We need the fixed axle for a probe's focus cam, 3,000 a year. It stands on an aluminium deck, which is zero, in a tapped M3 hole. Only 4.7 mm of metal lies below the deck; under that a lens carriage slides, and nothing may touch it.

The cam has a 5 mm bore and must turn freely. In its top is a recess, 13 mm wide, with its floor 4.4 mm above the deck. A wave washer, 12.6 mm outside and 10 mm inside, lies in that recess. It has to be held at a height of 0.8 mm, where it presses with 15 N. The focus wheel closes over the top, with its inner face 6.9 mm above the deck, and goes on after the axle is tightened.

Somebody may knock the wheel sideways with 30 N, up to 7 mm above the deck.

The washer's load depends on one length, so I don't leave it to whoever tightens the screw. The 4.97 mm shank is a shoulder that seats on the deck, and it is 5.2 mm long: 4.4 for the cam plus 0.8 for the washer.

The head covers the washer at 12.6 mm across and stands clear in the recess. At 1.4 mm thick it ends 0.3 mm under the wheel. There is no room for a raised drive, so it has a 2.5 mm hex socket, 2 mm deep, broached over a drilled pilot.

Below the deck the M3 end is 4.3 mm long, 0.4 mm short of the carriage's bore. It includes a 2.3 mm relief so that the shoulder can seat fully. If that neck took the knock alone it would see 30 x 8.1 / 1.19 = 204 MPa. Stainless 303 yields at about 240, and a tight shoulder shares the load. The post is turned from bar.

The part in CadQuery (millimetres):

```python
"""Cam post. The cam's axle. It is tightened dry onto its shoulder, and its head loads the wave washer."""

import math
import cadquery as cq

FIT = 0.03
THREAD_CHAMFER = 0.35
CAM_SEAT = 4.4
WAVE_D = 12.6
WAVE_H = 0.8
POST_D, POST_L, POST_HEAD_H = 5, CAM_SEAT + WAVE_H, 1.4
HEX_AF, HEX_DEEP, HEX_PILOT, HEX_PILOT_DEEP = 2.5, 2, 2.6, 3.5
POST_THREAD_D = 3
POST_THREAD_L = 4.3
POST_RELIEF_D = 2.3
POST_RELIEF_L = 1.1


def tan(degrees):
    return math.tan(math.radians(degrees))


def revolved(*outline):
    """A body about Z from corners (r, z)."""
    return cq.Workplane("XZ").polyline(outline).close().revolve(360, (0, 0, 0), (0, 1, 0))


def drilled(d, depth):
    """What a drill takes out: from z = 0 down to its 118 degree point."""
    return revolved((0, 0), (d / 2, 0), (d / 2, d / 2 / tan(59) - depth), (0, -depth))


r, thread, relief, top = (POST_D - FIT) / 2, POST_THREAD_D / 2, POST_RELIEF_D / 2, POST_L + POST_HEAD_H
axle = (
    revolved((0, -POST_THREAD_L), (thread, -POST_THREAD_L), (thread, -POST_RELIEF_L), (relief, -POST_RELIEF_L), (relief, 0), (r, 0),
             (r, POST_L), (WAVE_D / 2, POST_L), (WAVE_D / 2, top), (0, top))
    .faces("<Z").edges().chamfer(THREAD_CHAMFER)
    .cut(drilled(HEX_PILOT, HEX_PILOT_DEEP).translate((0, 0, top)))
)
hexagon = (
    cq.Workplane("XY", origin=(0, 0, top))
    .polygon(6, HEX_AF / math.cos(math.radians(30)))
    .extrude(-HEX_DEEP)
)

result = axle.cut(hexagon)
```
